Under a survey drone's parachute bay, a floor carries the power board and ties in the launch hook. Its middle lies 24 mm below the chord plane. Stations are from the nose, offsets from the centreline, in mm.

- Side walls: inner faces at offsets ±79.5, 2 thick, with mortises 16.2 x 2.2 at stations 290 and 374.
- Bulkhead in front: rear face at station 261.
- Power board and the parachute's box above it: four M3 studs from above, at offsets ±51 and stations 322 and 378.
- Hook: a steel plate 1.9 thick on the centreline, with a key 10 long that rises into the floor at station 272. Two stiffeners beside it run back to station 330, bonded to the floor, the belly and the bulkhead. They bring up to 200 N forward, from a bungee that pulls about 25 mm below the floor's middle.

60 a year; keep it light.

The hook is pulled about 25 mm below the floor, so it also tips, with 200 x 25 = 5,000 N mm. The stiffeners pass that on to the belly and the bulkhead. The floor takes the push forward in its own plane, where even a thin plate is stiff. I use 2 mm birch plywood, cut by laser.

The plate fills the width between the walls, less 0.1 mm a side for glue, and butts against the bulkhead. Two tenons on each side, 16 mm long, enter the walls. It ends at station 386, just behind the rear studs.

Three openings save weight: one of 80 x 48 mm under the board and two of 58 x 38 mm in front. Between the front two a strip 22 mm wide stays on the centreline, for the hook's 10.2 x 2.1 mm slot and the stiffeners' bond. The opening under the board begins at station 328, so the stiffeners' last 2 mm have no bond to the floor.

The stud holes are 4.1 mm, for brass tee nuts put in from below, so their flanges pull against the wood.

CAD program (build123d, mm):

```python
"""Board floor. x is the offset and y is minus the station; z = 0 is the floor's middle, 24 below the chord plane."""

from build123d import *

BOND = 0.1  # glue line
SHEET = 2
FIT = 0.2
WALL_X = 80.5
FRONT_S = 260
TAB_L = 16
BOARD_TABS = (290, 374)
FLOOR_TO = 386
HOOK_T = 1.9
HOOK_S = 272
BOARD_S = 350
BOARD_L = 110
BOARD_W = 64
BOARD_HOLES = [(a * (BOARD_L / 2 - 4), b * (BOARD_W / 2 - 4)) for a in (-1, 1) for b in (-1, 1)]
TEE_D = 4
RIGHT, LEFT = 1, -1
SIDES = (RIGHT, LEFT)


def round_holes(at, d):
    with Locations(*at):
        Circle(d / 2, mode=Mode.SUBTRACT)


def tenons(at, x):
    with Locations(*[(x, -s) for s in at]):
        Rectangle(2 * SHEET, TAB_L)


def cut_outs(*places):
    """Lightening holes in a floor: (offset, station, width, length)."""
    for x, s, width, length in places:
        with Locations((x, -s)):
            RectangleRounded(width, length, min(width, length, 18) * 0.45, mode=Mode.SUBTRACT)


BOARD_POSTS = [(x, y - BOARD_S) for x, y in BOARD_HOLES]

half, front = WALL_X - SHEET / 2 - BOND, FRONT_S + SHEET / 2 + BOND
with BuildPart() as floor:
    with BuildSketch():
        with Locations((0, -(front + FLOOR_TO) / 2)):
            Rectangle(2 * half, FLOOR_TO - front)
        for side in SIDES:
            tenons(BOARD_TABS, side * half)
        round_holes(BOARD_POSTS, TEE_D + BOND)
        with Locations((0, -HOOK_S)):
            Rectangle(HOOK_T + FIT, 10 + FIT, mode=Mode.SUBTRACT)
        cut_outs((0, BOARD_S + 2, 80, 48), *((side * 40, 289, 58, 38) for side in SIDES))
    extrude(amount=SHEET / 2, both=True)

result = floor.part
```
